Between two plates of a delivery robot, 45 mm apart, a sleeve has to hide four pillars and the cable loom from view. The pillars are 16 mm thick and stand at the corners of a 142 mm square; two grommets of 47 mm diameter lie on the square's centreline, 85 mm ahead of its centre and 75 mm behind it. A laser scanner of 76 mm diameter turns 160 mm ahead of that centre, and whatever the sleeve covers is lost from its view. It carries no load and is put in before the upper plate; 300 a year.

The smallest round sleeve costs the scanner least, so the pillars set the size. Their outer sides lie 100.4 + 8 = 108.4 mm from the centre and the front grommet reaches 108.5, which gives an inside radius of 109 mm.

With a 2 mm wall the outside is 111 mm. From the scanner that hides 2 × asin(111/160) = 88° and leaves 272° to see. The gap to the scanner's housing is 11 mm.

It is a strip of ABS, sawn from sheet and bent warm into a ring, which needs no mould. A laser would melt its edges and raise toxic fumes. The ends don't meet: a seam of about 0.8 mm stays open, so nothing has to be welded and the ring can be sprung a little on its way over the pillars.

At 44.8 mm high it has 0.2 mm of play between the plates. They trap it, and the pillars centre it, so it has no screws.

The part in CadQuery (millimetres):

```python
"""Neck. Its seam, at +Y here, faces the scanner in the robot."""

import math
import cadquery as cq

PLATE_T = 4
BASE_DECK_Z = 201
FLOOR_Z = 250
BASE_DECK_TOP = BASE_DECK_Z + PLATE_T


def polar(r, angle):
    return r * math.sin(math.radians(angle)), -r * math.cos(math.radians(angle))


NECK_R = 109
NECK_T = 2
NECK_HALF = 179.8
NECK_H = FLOOR_Z - BASE_DECK_TOP - 0.2


def ring_sector(r0, r1, half, z=0):
    """A piece of a ring, centred on -Y."""
    return (
        cq.Workplane("XY", origin=(0, 0, z))
        .moveTo(*polar(r0, -half))
        .threePointArc(polar(r0, 0), polar(r0, half))
        .lineTo(*polar(r1, half))
        .threePointArc(polar(r1, 0), polar(r1, -half))
        .close()
    )


result = ring_sector(NECK_R, NECK_R + NECK_T, NECK_HALF).extrude(NECK_H)
```
